The rear wall of a field robot's hood gives access to the electronics and carries the switches. Take the middle of its lower edge as datum. The hood's side walls end 486 mm to left and right, and this part is welded behind them; the roof lies 315 mm up. A hatch of 680 × 240 mm, centred 167 mm up, closes on a foam frame 24 mm wide with ten M5 screws, in two rows 216 mm apart at a pitch of 164 mm. A stop button sits 420 mm to the left, 247 mm up, and a battery switch 420 mm to the right at the same height, with a charging socket 110 mm below it. All three have 22 mm necks. It must keep out rain. Fifty a year.

A flat sheet does all of this, so the part is a single laser cutting in 2 mm 5052-H32 aluminium, which welds to the hood's sides. It measures 1,012 × 315 mm; the width gives a 20 mm lap behind each side wall.

The opening is 632 × 192 mm, the hatch less its foam on every side, with 12 mm corners. That leaves 52 mm of sheet above it and 71 mm below, which holds the panel together until it is welded in.

Two millimetres are too thin for an M5 thread that is undone at every service. The ten screw holes are therefore cut to 6.4 mm for clinch nuts, pressed in from behind. Three holes of 22.3 mm take the button, the switch and the socket. They lie 80 mm outside the hatch's edge, so the hatch comes off without touching them.

The part in CadQuery (millimetres):

```python
"""Rear panel, seen from outside. Heights (y) are counted from the ground: the lower edge, the brief's datum, lies at 923."""

import cadquery as cq

SKIN = 2
SKIRT_Z, TOP_Z = 923, 1240
SEAM_Y, SEAM_LAP = 486, 20
HATCH_W, HATCH_H, HATCH_LAP, HATCH_Z = 680, 240, 24, 1090
HATCH_SCREWS = [(k * (HATCH_W - HATCH_LAP) / 4, side * (HATCH_H - HATCH_LAP) / 2) for k in range(-2, 3) for side in (-1, 1)]
PANEL_HOLE = 22.3
STOP_Z = 1170
SOCKET_Z = 1060
PANEL_Y = 420

CLINCH = {5: (6.4, 8.7, 2), 6: (8.7, 11, 4)}  # shank, body, height

hatch_opening = (
    cq.Workplane("XY")
    .box(HATCH_W - 2 * HATCH_LAP, HATCH_H - 2 * HATCH_LAP, SKIN, centered=(True, True, False))
    .edges("|Z")
    .fillet(12)
    .translate((0, HATCH_Z, 0))
)

rear = (
    cq.Workplane("XY")
    .box(2 * (SEAM_Y + SEAM_LAP), TOP_Z - SKIN - SKIRT_Z, SKIN, centered=(True, False, False))
    .translate((0, SKIRT_Z, 0))
    .cut(hatch_opening)
)
rear = (
    rear.faces(">Z")
    .workplane(origin=(0, 0, 0))
    .pushPoints([(y, HATCH_Z + z) for y, z in HATCH_SCREWS])
    .hole(CLINCH[5][0])
)
rear = (
    rear.faces(">Z")
    .workplane(origin=(0, 0, 0))
    .pushPoints([(-PANEL_Y, STOP_Z), (PANEL_Y, STOP_Z), (PANEL_Y, SOCKET_Z)])
    .hole(PANEL_HOLE)
)

result = rear
```
